Three of these take a motor's phase currents from the cable plug to the winding: 150,000 a year. Take the underside of the plastic receptacle as height zero.

Above, the plug takes a 1 mm round pin that stands 3.2 mm out of the receptacle's floor, which is at 4.2 mm. Below, the winding has a socket for a 1 mm pin. Its mouth is at −4.0 mm, it is 3 mm deep, and its axis is 3.7 mm further to the rear than the plug contact's. Neighbouring phases stand 3.2 mm apart, side by side.

The pin is held by the plastic between 0 and 4.2 mm. It must not move or turn when either end is plugged. It carries 1.6 A rms, with moments of 6.9 A crest, for the motor's life.

The two contacts are 3.7 mm out of line, so one piece of 1 mm brass wire is cranked to reach both. Two pins and a link would add joints. At 1.6 A the wire carries 2 A/mm².

The crank lies 1.5 mm above the receptacle's underside, buried in the plastic. There it also anchors the pin: it can't be pushed, pulled or turned, so no collar or knurl is needed. The bends have a 1 mm radius on the wire's centreline, one wire diameter.

The upper end stops at 7.4 mm, which is 3.2 mm above the floor. The tail reaches −6.7 mm, so it enters the socket by 2.7 mm and stays 0.3 mm off its bottom. Both ends are chamfered by 0.25 mm to find their sockets. The wire is gilded, so that the contacts stay good.

The model, in FreeCAD:

```python
"""Power pin. Its crank anchors it in the plastic; z = 0 is the receptacle's underside."""

import FreeCAD as App
import Part
from FreeCAD import Vector

POWER_FLOOR = 4.2
POWER_PIN_D = 1
POWER_PIN_L = 3.2
PIN_POINT = 0.25
CRANK, CRANK_AT, CRANK_R, POWER_TAIL = 3.7, 1.5, 1, 6.7  # the phase pins step to the rear inside the floor, and plug into the stator

X, Y, Z = Vector(1, 0, 0), Vector(0, 1, 0), Vector(0, 0, 1)
radius = POWER_PIN_D / 2
top = POWER_FLOOR + POWER_PIN_L
upper = CRANK_AT + CRANK_R
lower = CRANK_AT - CRANK_R


def bend(start, centre):
    """A quarter turn of the pin about an axis along x."""
    disc = Part.Face(Part.Wire(Part.makeCircle(radius, start, Z)))
    return disc.revolve(centre, X, 90)


pin = Part.makeCylinder(radius, top - upper, Vector(0, 0, upper), Z)
pin = pin.multiFuse([
    bend(Vector(0, 0, upper), Vector(0, CRANK_R, upper)),
    Part.makeCylinder(radius, CRANK - 2 * CRANK_R, Vector(0, CRANK_R, CRANK_AT), Y),
    bend(Vector(0, CRANK, lower), Vector(0, CRANK - CRANK_R, lower)),
    Part.makeCylinder(radius, lower + POWER_TAIL, Vector(0, CRANK, -POWER_TAIL), Z),
]).removeSplitter()

ends = [e for e in pin.Edges
        if abs(e.CenterOfMass.z - top) < 1e-4 or abs(e.CenterOfMass.z + POWER_TAIL) < 1e-4]
pin = pin.makeChamfer(PIN_POINT, ends)

result = pin
Part.show(result)
```
